- The small gear of a toy's drive, used in two places: on the motor's shaft and on an upright shaft that leads to the wheel.
- Both shafts are 2.0 mm steel, knurled where the gear sits.
- On the motor, one end of the gear stands 0.2 mm from the motor's boss, which it must not rub, and is level with the near face of the gear that it drives. On the upright shaft, one end has 0.2 mm to the top of a bearing; this is the shaft's end play, and the gear carries the shaft's weight there.
- On the motor it drives a 36-tooth spur gear of module 0.5 and 20° pressure angle, 2 wide, at 11.5 mm centres. Speed 8,000 rpm, torque 1 mN m.
- On the upright shaft a 36-tooth crown gear of the same module drives it, with teeth 1.3 wide. A clutch limits the crown to about 70 mN m.
- Greased, indoors, low noise wanted.
- 200,000 a year; pushed on by hand press.

Centres of 11.5 mm with 36 teeth of module 0.5 leave 10 teeth for this gear. It is 6 mm across the tips and 4 mm long, longer than either mate is wide, which gives the press fit length. Its position along the shaft still matters: the hand press needs a stop that leaves the 0.2 mm to the boss or the bearing.

The bore is 1.95 mm on a 2.0 shaft, with a lead-in at each end, so it goes on either way round. Under the tooth roots 0.9 mm of wall is left to hold the grip. The teeth are thinned to share 0.12 mm of backlash with the mate.

Moulded acetal runs quietly with little grease. The hard case is the crown at its clutch limit: 70 / 9 = 7.8 N on a face of 1.3 mm. With sharp corners at the root, the teeth would be 0.60 mm thick there. With the load at the tip, 6.7 N of it would bend the tooth on a lever of 1.04 mm: 6 x 6.7 x 1.04 / (1.3 x 0.60²) = some 90 MPa by the simple beam formula. That is over acetal's yield of 65 to 70 MPa, and a sharp corner makes it worse. So the roots have a radius of 0.3 mm; it just fits the gap, which is 0.58 mm wide at the root, and clears the tips of the mates' teeth. The weakest section is then 0.68 mm thick on a lever of 0.91 mm, which gives some 61 MPa. That is near acetal's limit, so it is good for short overloads only and has to be tested. A pin gate sits on one end face. On a flat face the gate's stub could rub on the boss or the bearing 0.2 mm away, so the gate is sunk in a dimple 0.6 mm across and 0.3 mm deep, 1.65 mm from the axis and in line with a tooth. The stub must be shorter than the dimple is deep, as the gear rests on the bearing.

CAD program (FreeCAD, mm):

```python
"""Pinion."""

import math
import FreeCAD as App
import Part
from FreeCAD import Vector

PIN_TIGHT = 1.95
MODULE = 0.5
PINION_TEETH = 10
BACKLASH = 0.12
PINION_LONG = 4
ROOT_RADIUS = 0.3  # in the corners at the tooth roots
GATE_D, GATE_DEEP, GATE_R = 0.6, 0.3, 1.65  # dimple for the gate's stub, and its distance from the axis


def polar(r, degrees):
    return Vector(r * math.cos(math.radians(degrees)), r * math.sin(math.radians(degrees)), 0)


def outline(*points):
    """A face through corner points; a pair of points is an arc through the first to the second."""
    edges, here = [], points[0]
    for step in (*points[1:], points[0]):
        arc = isinstance(step, tuple)
        there = step[1] if arc else step
        if (there - here).Length > 1e-6:
            edge = Part.Arc(here, step[0], there) if arc else Part.LineSegment(here, there)
            edges.append(edge.toShape())
        here = there
    return Part.Face(Part.Wire(edges))


def half_tooth(teeth, r, module):
    """Half the angle, in radians, that an involute tooth takes up at the radius r."""
    pitch_r, pressure = module * teeth / 2, math.radians(20)
    there = math.acos(min(pitch_r * math.cos(pressure) / r, 1))
    return (math.pi * module - BACKLASH) / 4 / pitch_r + math.tan(pressure) - pressure - math.tan(there) + there


def spur(teeth, gap_first=False, module=MODULE):
    """The outline of a spur gear, with a tooth (or a gap) on its X axis."""
    pitch_r = module * teeth / 2
    root, tip = pitch_r - 1.25 * module, pitch_r + module
    base = max(root, pitch_r * math.cos(math.radians(20)))
    points = []
    for i in range(teeth):
        at = lambda r, side: polar(r, 360 * (i + gap_first / 2) / teeth + side * math.degrees(half_tooth(teeth, r, module)))
        points += [at(root, -1), at(base, -1), (at((base + tip) / 2, -1), at(tip, -1)), at(tip, 1), (at((base + tip) / 2, 1), at(base, 1)), at(root, 1)]
    return outline(*points)


def bore(d, z0, z1):
    """A round bore with a lead-in at each end."""
    low = Part.makeCone(d / 2 + 0.2, d / 2, 0.3, Vector(0, 0, z0))
    middle = Part.makeCylinder(d / 2, z1 - z0 - 0.6, Vector(0, 0, z0 + 0.3))
    high = Part.makeCone(d / 2, d / 2 + 0.2, 0.3, Vector(0, 0, z1 - 0.3))
    return low.multiFuse([middle, high])


def pinion(module):
    gear = spur(PINION_TEETH, gap_first=True, module=module).extrude(Vector(0, 0, PINION_LONG))
    upright = [e for e in gear.Edges if abs(e.CenterOfMass.z - PINION_LONG / 2) < 1e-3]
    roots = [e for e in upright if math.hypot(e.CenterOfMass.x, e.CenterOfMass.y) < module * (PINION_TEETH / 2 - 1)]
    gear = gear.makeFillet(ROOT_RADIUS, roots)
    dimple = Part.makeCylinder(GATE_D / 2, GATE_DEEP, polar(GATE_R, 180 / PINION_TEETH))  # in line with a tooth
    return gear.cut(bore(PIN_TIGHT, 0, PINION_LONG)).cut(dimple)


result = pinion(MODULE)
Part.show(result)
```
